The first wrist drive of an underwater arm needs a slim, sealed housing on the end of the forearm. The drive's mouth is z 0.

- Gland: 65.9 mm rim, M63 × 1 thread ending by z 12.
- Bearing: 60 mm outside, z 12 to 22.
- Gear: 48 mm pilot, 60 mm flange seated at z 44, six M3 on a 54 mm circle reaching 5.5 mm.
- Motor unit behind the gear: up to 62.4 mm across.
- Cover: seated at z 108, 62.9 mm plug, four M2 on a 68 mm circle.
- Forearm tube: axis square to the drive at z 64. Its 63.9 mm plug ends 43 mm from the drive axis, and its 72 mm rim stands at 61.2 mm. Eight M3 screws on a 47 mm circle come out of it by 7 mm; a 3 mm dowel hole lies on that circle, midway between two of them, toward the cover.
- Seals: the gland's rim and the cover's plug carry one O-ring each, the tube's plug two. All seal against plain bores in the housing.
- Leads: two 1.6 mm wires and a 2 mm cable pass from the drive into the tube's 39 mm end bore.
- No wrist body may exceed 85 mm in diameter.
- Peak drive torque 45 N m; 20 bar of sea water; 60 a year.

The motor unit needs 62.4 mm, so I bore the barrel to 63 and make it 74 mm outside. That is well inside the 85 mm limit. Its 5.5 mm wall sees 2 × 37 / 5.5 = 13.5 MPa at 20 bar.

The gland takes more room at the mouth. There the wall is 4 mm, which still means only 2 × 37 / 4 = 18.5 MPa.

The forearm's rim is already 72 mm across. The branch therefore stays a plain 72 mm cylinder, with no cone, and meets the tube flush. Inside it, a 64 mm socket 18 mm deep guides the tube's plug. Its floor holds eight blind M3 threads and the dowel, since the screws come from the tube's side.

This T is milled from 6061-T6 billet, as 60 a year don't justify a casting pattern. Bearing seat and gear pilot are fine-bored in one set-up to keep the gear true. Hard anodising comes before that last cut, as a 0.05 mm layer would close each bore by about 0.05 mm. Paint goes on the outside only.

The part in build123d (millimetres):

```python
"""Wrist 1 housing."""

import math
from types import SimpleNamespace
from build123d import *

ELBOW_OFFSET = 136
SEAM = 0.5  # running gap between two links
EDGE, BREAK, LEAD = 0.3, 0.2, 0.6  # broken edge; the same beside a seam; lead-in
RELIEF = 1.5
SEAL_WIDTH = 3.5
SEAL_SECTION = 4
CLIP_GROOVE = 0.9
CLIP_MARGIN = 0.9
BACKING = 2  # the ring behind the inner seal
THIN_BEARING = 4  # width of the 67 series
THIN_OUTSIDE = {12: 18, 15: 21, 17: 23, 20: 27, 25: 32}
PITCH = {2: 0.4, 2.5: 0.45, 3: 0.5, 4: 0.7, 5: 0.8, 6: 1, 8: 1.25}
CLEARANCE = {2: 2.4, 2.5: 2.9, 3: 3.4, 4: 4.5, 5: 5.5, 6: 6.6, 8: 9}
HEAD = {2: 3.8, 2.5: 4.5, 3: 5.5, 4: 7, 5: 8.5, 6: 10, 8: 13}  # ISO 4762
DOWEL, DOWEL_LENGTH, DOWEL_PLAY = 3, 8, 0.1
COVER_RIM = 4
COVER_SCREW = 2
COVER_SCREW_LENGTH = 6
COVER_SINK_DEPTH = 2.2
OUTPUT_SCREWS = 8
AIR = 0.5  # between what turns and what stands
GLAND_LAND = 4.5
PIN_ANGLES = (0, 135)
PIN_PLAY = 0.06
WAVE_ROOM = 1
LIP = 1
PLATE_PILOT = 1.5
PLATE_FLANGE = 3
RING_HUB = 3.5
READER_RIM = 3
READER = 1.6
BOARD = 1.6
CARRIER_FLANGE = 1
CARRIER_PILOT = 2.5
CARRIER_LENGTH = 5.5
CARRIER_TRAVEL, CARRIER_NUT = 0.6, 2  # the carrier can be set this far each way on its thread; its lock nut
STANDOFF = 5
HEAVY_WIRE = 2.2
LIGHT_WIRE = 1.6


def joint_size(**sizes):
    """One size of joint, with the stations along its axis: z = 0 is the housing's mouth, +z leads to the cover."""
    s = SimpleNamespace(**sizes)
    s.seal_seat = s.land + 2 * SEAL_SECTION
    s.outer_seal = CLIP_MARGIN + CLIP_GROOVE
    s.inner_seal = s.gland - BACKING - SEAL_WIDTH
    s.bearing_rear = s.gland + s.bearing_width
    s.hub_end = s.bearing_rear + s.nut
    s.boss_seat = s.hub_end + AIR + s.cup_wall - s.boss
    s.gear_rear = s.boss_seat + s.cup_length
    s.ledge = s.gear_rear - s.spline_width
    s.wave_seat = s.gear_rear - s.shaft_flange
    s.wall_front = s.gear_rear + WAVE_ROOM
    s.wall_rear = s.wall_front + LIP + THIN_BEARING
    s.stack_front = s.wall_rear + AIR + s.end_turns
    s.plate_front = s.stack_front + s.stack + s.end_turns + AIR
    s.case_end = s.plate_front + PLATE_PILOT
    s.plate_rear = s.case_end + PLATE_FLANGE
    s.brake_rear = s.plate_rear + s.brake_width
    s.tie_seat = s.gear_rear + s.case_flange if s.case < s.spline else s.plate_rear  # a slim case is held by its flange, a full one by long screws
    s.ring_seat = s.brake_rear - RING_HUB
    s.shaft_end = s.brake_rear - CARRIER_FLANGE
    s.carrier = s.shaft_end + AIR
    s.carrier_end = s.carrier + CARRIER_LENGTH
    s.tube_step = s.carrier + CARRIER_PILOT - CARRIER_TRAVEL
    s.tube_end = s.carrier_end + CARRIER_NUT
    s.reader = s.brake_rear + READER_RIM
    s.board = s.reader + READER + STANDOFF
    s.board_top = s.board + BOARD
    s.spigot_end = s.spigot_length - SEAM
    s.output_head = s.boss_seat + s.boss + s.tube_flange
    s.tail = s.shaft - 0.5
    s.flats = s.tail - 1
    s.ring_bore = s.flats - 0.5
    s.tube_tail = s.tube - 0.2
    s.tube_thread = s.tube - 1
    s.wave_bore = THIN_OUTSIDE[s.tube]
    s.ear_phase = 180 / s.ties + 60
    s.lead_angle = 180 - 180 / s.ties
    s.board_turn = s.lead_angle - 90  # the board's y points at the motor's leads
    return s


LARGE = joint_size(
    size=32, outside=125, blend=4, cover_screws=8, cover_circle=118, bore=113, cover_plate=10,
    gland=13, gland_bore=110, gland_thread=106, land=80, journal=70, bearing_outside=100, bearing_width=13, nut=4,
    spigot=56, spigot_length=16, passage=20, pin=5, pin_length=24, pin_foot=5, pin_circle=46, output_screw=8, output_length=35, output_circle=40,
    ratio=120, cup=81.3, cup_wall=0.7, cup_length=42, boss=3.2, boss_outside=54,
    spline=110, spline_width=14, spline_pilot=90, spline_pilot_length=3, ties=12, tie=5, tie_length=30, tie_circle=100,
    wave_width=9, wave_screw=3, wave_length=12, wave_circle=36, shaft=25, shaft_flange=3.5, shaft_flange_outside=44,
    tube=20, tube_bore=16.5, tube_flange=4, case=90, case_flange=5, ear_circle=85, stator=80, stator_bore=54, stack=16, end_turns=3.5,
    brake=66, brake_width=13, post_circle=58, board_outside=106, board_bore=22, wire=HEAVY_WIRE,
    watts=400, brake_torque=1.5, rated=130, peak=250, grams=dict(gear=890, motor=480, brake=240, bearing=350))
MEDIUM = joint_size(
    size=20, outside=99, blend=4, cover_screws=6, cover_circle=93, bore=87, cover_plate=8,
    gland=13, gland_bore=88, gland_thread=84, land=60, journal=50, bearing_outside=80, bearing_width=13, nut=5,
    spigot=42, spigot_length=14, passage=16, pin=3, pin_length=24, pin_foot=3.5, pin_circle=27, output_screw=5, output_length=35, output_circle=24,
    ratio=100, cup=50.8, cup_wall=0.5, cup_length=29, boss=3, boss_outside=32,
    spline=70, spline_width=7.5, spline_pilot=54, spline_pilot_length=3, ties=12, tie=3, tie_length=50, tie_circle=62,
    wave_width=7, wave_screw=3, wave_length=10, wave_circle=29, shaft=20, shaft_flange=3.5, shaft_flange_outside=36,
    tube=15, tube_bore=11.5, tube_flange=3.5, case=70, case_flange=2, ear_circle=62, stator=55, stator_bore=34, stack=18, end_turns=4,
    brake=55, brake_width=12, post_circle=48, board_outside=84, board_bore=17, wire=LIGHT_WIRE,
    watts=250, brake_torque=0.8, rated=52, peak=107, grams=dict(gear=280, motor=250, brake=150, bearing=270))
SMALL = joint_size(
    size=17, outside=74, blend=3, cover_screws=4, cover_circle=68, bore=63, cover_plate=5.5,
    gland=12, gland_bore=66, gland_thread=63, land=42, journal=35, bearing_outside=60, bearing_width=10, nut=4,
    spigot=28, spigot_length=12, passage=13, pin=2.5, pin_length=20, pin_foot=3, pin_circle=23, output_screw=4, output_length=25, output_circle=20,
    ratio=100, cup=43.2, cup_wall=0.5, cup_length=26.5, boss=3, boss_outside=28,
    spline=60, spline_width=6.5, spline_pilot=48, spline_pilot_length=2.5, ties=6, tie=3, tie_length=16, tie_circle=54,
    wave_width=6, wave_screw=2, wave_length=8, wave_circle=23, shaft=17, shaft_flange=2.5, shaft_flange_outside=28,
    tube=12, tube_bore=8.5, tube_flange=2.5, case=48, case_flange=4, ear_circle=43, stator=38, stator_bore=25, stack=14, end_turns=2.5,
    brake=38, brake_width=9, post_circle=31, board_outside=60, board_bore=12, wire=LIGHT_WIRE,
    watts=100, brake_torque=0.2, rated=18, peak=45, grams=dict(gear=150, motor=85, brake=50, bearing=130))
UNDER = 0.4  # a branch as wide as its barrel is this much thinner, so that the blend runs out
SHOULDER = SimpleNamespace(s=LARGE, front=83, rear=62, branch=99, reach=80)
ELBOW = SimpleNamespace(s=MEDIUM, front=80.5, rear=58, branch=MEDIUM.outside - UNDER, reach=66)
ROOT = SimpleNamespace(s=MEDIUM, front=69, rear=60, branch=MEDIUM.outside - UNDER)
WRIST_1 = SimpleNamespace(s=SMALL, front=64, rear=48, branch=72, reach=61)
ROOT.reach = ELBOW_OFFSET - ELBOW.front - SEAM
TUBE_FLANGE = 5
ELBOW_END = SimpleNamespace(socket=76, floor=55, screws=12, screw=4, length=12, circle=60, hole=52)
SHOULDER_END = SimpleNamespace(socket=ELBOW_END.socket, floor=68.5, screws=ELBOW_END.screws, screw=5, length=16, circle=ELBOW_END.circle, hole=50)
ROOT_END = SimpleNamespace(socket=MEDIUM.bore, floor=57, screws=8, screw=4, length=12, circle=72, hole=60)
WRIST_END = SimpleNamespace(socket=64, floor=43, screws=8, screw=3, length=12, circle=47, hole=39)
SHOULDER_FLOOR, HEAD_ROOM, HEAD_ROOM_CORNER, LEDGE_CLEAR = 6, 77, 20, 0.5
SHOULDER_SEAT = SHOULDER_END.floor - SHOULDER_FLOOR


def path(points):
    """Lays out a turned contour of (diameter, z) points. A third number breaks that corner: a chamfer, or a radius if it is negative.
    Gives (diameter, z, radius) points, where radius is that of the arc which ends there: positive if it turns left."""
    out = []
    for k, (d, z, *corner) in enumerate(points):
        if not corner:
            out.append((d, z, 0))
            continue
        here = Vector(d / 2, z)
        back, ahead = ((Vector(p[0] / 2, p[1]) - here).normalized() for p in (points[k - 1], points[(k + 1) % len(points)]))
        radius = max(-corner[0], 0)
        leg = radius / math.tan(math.radians(back.get_angle(ahead)) / 2) if radius else corner[0]
        start, end = here + back * leg, here + ahead * leg
        out += [(2 * start.X, start.Y, 0), (2 * end.X, end.Y, math.copysign(radius, ahead.cross(back).Z))]
    return out


def section(points, on=Plane.XZ):
    """The half section inside a closed contour, to revolve."""
    laid = path(points)
    with BuildSketch(on, mode=Mode.PRIVATE) as sketch:
        with BuildLine():
            for (d0, z0, _), (d1, z1, radius) in zip(laid, laid[1:] + laid[:1]):
                if radius:
                    RadiusArc((d0 / 2, z0), (d1 / 2, z1), -radius)
                elif math.hypot(d1 - d0, z1 - z0) > 1e-6:
                    Line((d0 / 2, z0), (d1 / 2, z1))
        make_face()
    return sketch.sketch


def band(inside, outside, z0, z1, corner=None):
    """The contour of a plain ring."""
    broken = (corner,) if corner else ()
    return [(inside, z0, *broken), (outside, z0, *broken), (outside, z1, *broken), (inside, z1, *broken)]


def round_about(circle, count, phase=0):
    return [(circle / 2 * math.cos(a), circle / 2 * math.sin(a)) for a in (math.radians(phase + 360 * k / count) for k in range(count))]


def at_angles(circle, angles, up=1):
    """Uneven spots, as they lie on a face that looks up or down."""
    return [round_about(circle, 1, up * angle)[0] for angle in angles]


def level(z, up=1):
    """The face at this height that looks up or down; x stays x."""
    return Plane((0, 0, z), x_dir=(1, 0, 0), z_dir=(0, 0, up))


def plain(face, spots, d, depth, through=True, reamed=False):
    """A pattern of holes that enter `face`; depth is that of the full diameter."""
    return SimpleNamespace(face=face, spots=spots, d=d, depth=depth, through=through, reamed=reamed, pitch=None, flat=False)


def tapped(face, spots, d, engaged, through=False, pitch=None):
    """Tapped holes: the thread goes two pitches past the screw's tip."""
    pitch = pitch or PITCH[d]
    depth = engaged if through else round(engaged + 2 * pitch, 1)
    return SimpleNamespace(face=face, spots=spots, d=d, depth=depth, through=through, reamed=False, pitch=pitch, flat=False)


def drilled_depth(h):
    """How deep the drill's full diameter goes."""
    return h.depth + (0 if h.through else 2 * h.pitch if h.pitch else 1 if h.reamed else 0)


def drill_size(h):
    return round(h.d - h.pitch, 2) if h.pitch else round(h.d - (0.1 if h.d <= 3 else 0.2), 1) if h.reamed else h.d


def hole(h):
    """One hole of a pattern as a cutter below z = 0, with the point that the drill leaves."""
    core, deep = drill_size(h), drilled_depth(h)
    if h.through or h.flat:
        return Solid.make_cylinder(h.d / 2, h.depth, level(0, -1))
    point = core / 2 / math.tan(math.radians(70))
    contour = [(0, 0), (h.d, 0), (h.d, -h.depth), (core, -h.depth), (core, -deep), (0, -deep - point)]
    return Solid.revolve(section(contour).face(), 360, Axis.Z)


def holes(patterns):
    """The cutters of these hole patterns, each in its place, to subtract from the part that is being built."""
    return [h.face.location * Pos(*spot) * cutter for h in patterns for cutter in [hole(h)] for spot in h.spots]


def shoulder_of(bore, outside, share):
    """The diameter that lies this share of the way across a bearing."""
    return round(bore + (outside - bore) * share, 1)


def spigot_holes(s, frame=Location()):
    end = Plane(frame * level(s.spigot_end).location)
    return [tapped(end, round_about(s.output_circle, OUTPUT_SCREWS, 180 / OUTPUT_SCREWS), s.output_screw, s.output_length - s.output_head + s.spigot_end),
            plain(end, at_angles(s.pin_circle, PIN_ANGLES), s.pin + PIN_PLAY, s.pin_foot + AIR, through=False, reamed=True)]


def housing_end(h):
    return h.front + h.rear - COVER_RIM


def branch_face(h, reach):
    """The plane across the branch at this distance from the barrel's axis."""
    return Plane((reach, 0, h.front), x_dir=(0, 0, 1), z_dir=(1, 0, 0))


def branch_section(h, contour):
    """A half section about the branch's axis, whose z counts from the barrel's axis."""
    return section(contour, Plane((0, 0, h.front), x_dir=(0, 0, 1), z_dir=(0, 1, 0)))


def branch_axis(h):
    return Axis((0, 0, h.front), (1, 0, 0))


def carried_joint(h):
    """Where the next joint stands on the branch's spigot."""
    return branch_face(h, h.reach + SEAM).location


def gland_thread_span(s):
    return GLAND_LAND + AIR, s.gland - RELIEF


def mouth_contour(s, stock=0):
    """Gland seat, thread, bearing seat and the gear's pilot, from the mouth inward. The last two are fine-bored in line; stock is what they have before, on the diameter"""
    thread_from, _ = gland_thread_span(s)
    seat, pilot, behind = s.bearing_outside - stock, s.spline_pilot - stock, shoulder_of(s.journal, s.bearing_outside, 0.7)
    return [(s.gland_bore + 1, 0), (s.gland_bore, 1), (s.gland_bore, thread_from), (s.gland_thread, thread_from), (s.gland_thread, s.gland),
            (seat, s.gland, EDGE + stock / 2), (seat, s.bearing_rear), (behind, s.bearing_rear), (behind, s.hub_end + 1), (pilot, s.hub_end + 1), (pilot, s.ledge - EDGE)]


def mouth_relief(s):
    return band(s.gland_thread - 2, s.gland_thread + 0.4, s.gland - RELIEF, s.gland)


def rear_contour(h, floor):
    """The barrel's bore from its floor to the cover"""
    return [(h.s.bore, floor), (h.s.bore, housing_end(h) - 1), (h.s.bore + 0.8, housing_end(h))]


def drive_cavity(h):
    s = h.s
    return [(0, 0), *mouth_contour(s), (s.spline_pilot + 2 * EDGE, s.ledge), *rear_contour(h, s.ledge), (0, housing_end(h))]


def cover_holes(h):
    return tapped(level(housing_end(h)), round_about(h.s.cover_circle, h.s.cover_screws), COVER_SCREW, COVER_SCREW_LENGTH - COVER_RIM + COVER_SINK_DEPTH)


def ledge_holes(s):
    return tapped(level(s.ledge), round_about(s.tie_circle, s.ties), s.tie, s.tie_length - s.tie_seat + s.ledge)


def end_spots(end):
    return round_about(end.circle, end.screws, 180 / end.screws)


def end_tapped(face, end, clamped):
    """The side of a tube joint that holds the threads and the dowel."""
    return [tapped(face, end_spots(end), end.screw, end.length - clamped), plain(face, round_about(end.circle, 1), DOWEL, DOWEL_LENGTH / 2, through=False, reamed=True)]


def end_clear(face, end, thick, dowel_at=0):
    """The side of a tube joint that the screws pass through."""
    return [plain(face, end_spots(end), CLEARANCE[end.screw], thick), plain(face, round_about(end.circle, 1, dowel_at), DOWEL + DOWEL_PLAY, thick)]


def barrel_with_branch(h, collar):
    """The outside of a T-housing: barrel, branch and the blend between them. Their rims are broken, but for that of a branch which a collar carries on."""
    with BuildPart() as body:
        Cylinder(h.s.outside / 2, housing_end(h), rotation=(0, 0, 180), align=(Align.CENTER, Align.CENTER, Align.MIN))
        with BuildSketch(branch_face(h, 0)):
            Circle(h.branch / 2)
        extrude(amount=h.reach)
        fillet([e for e in body.edges() if e.geom_type not in (GeomType.LINE, GeomType.CIRCLE)], h.s.blend)
        rims = body.faces().filter_by(Plane.XY) + ([] if collar else body.faces().filter_by(Plane.YZ))
        chamfer([edge for face in rims for edge in face.edges()], BREAK)
    return body.part


def socket_contour(end, mouth):
    return [(0, 0), (end.hole, 0), (end.hole, end.floor), (end.socket, end.floor), (end.socket, mouth - LEAD), (end.socket + 2 * LEAD, mouth), (0, mouth)]


def head_room_flat():
    """From the branch's axis to the side of the head room that lies toward the gear's ledge."""
    return SHOULDER.front - LARGE.ledge - LEDGE_CLEAR


def head_room_sketch():
    with BuildSketch(branch_face(SHOULDER, SHOULDER_SEAT), mode=Mode.PRIVATE) as sketch:
        Circle(HEAD_ROOM / 2)
        with Locations((-head_room_flat(), 0)):
            Rectangle(HEAD_ROOM, HEAD_ROOM, align=(Align.MAX, Align.CENTER), mode=Mode.SUBTRACT)
        fillet(sketch.vertices().group_by(Axis.X)[0], HEAD_ROOM_CORNER)
    return sketch.sketch


def housing(h, cavity, relief, nose, hollow, patterns):
    with BuildPart() as piece:
        add(barrel_with_branch(h, collar=h is SHOULDER or h is ELBOW))
        if nose:
            revolve(branch_section(h, nose), branch_axis(h))
        revolve(section(cavity), Axis.Z, mode=Mode.SUBTRACT)
        if relief:
            revolve(section(relief), Axis.Z, mode=Mode.SUBTRACT)
        revolve(branch_section(h, hollow), branch_axis(h), mode=Mode.SUBTRACT)
        if h is SHOULDER:
            extrude(head_room_sketch(), amount=-SHOULDER_SEAT / 2, mode=Mode.SUBTRACT)
        add(holes(patterns), mode=Mode.SUBTRACT)
    return piece.part


def shoulder_spots(screwed=True):
    """They lie in line with the elbow's twelve. The two behind the gear's ledge take no screw, and the dowel stands between them."""
    return [spot for spot in end_spots(SHOULDER_END) if (HEAD[SHOULDER_END.screw] / 2 - spot[0] < head_room_flat()) == screwed]


SHOULDER_DOWEL = (-SHOULDER_END.circle / 2, 0)


def branch_holes(h):
    if h is SHOULDER:
        floor = branch_face(h, SHOULDER_END.floor)
        return [plain(floor, shoulder_spots(), CLEARANCE[SHOULDER_END.screw], SHOULDER_FLOOR), plain(floor, [SHOULDER_DOWEL], DOWEL, DOWEL_LENGTH / 2, through=False, reamed=True)]
    if h is ELBOW or h is WRIST_1:
        end = ELBOW_END if h is ELBOW else WRIST_END
        return end_tapped(branch_face(h, end.floor), end, TUBE_FLANGE)
    return spigot_holes(h.s, carried_joint(h))


def root_wall():
    return ROOT.front - ROOT_END.floor, ROOT.front - ROOT_END.floor + TUBE_FLANGE


def root_wall_holes():
    return end_clear(level(root_wall()[0], -1), ROOT_END, TUBE_FLANGE, dowel_at=180)


def housing_holes(h):
    return [cover_holes(h), *(root_wall_holes() if h is ROOT else [ledge_holes(h.s)]), *branch_holes(h)]


h = WRIST_1
nose = None
hollow = socket_contour(WRIST_END, WRIST_1.reach)

result = housing(h, drive_cavity(h), mouth_relief(h.s), nose, hollow, housing_holes(h))
```
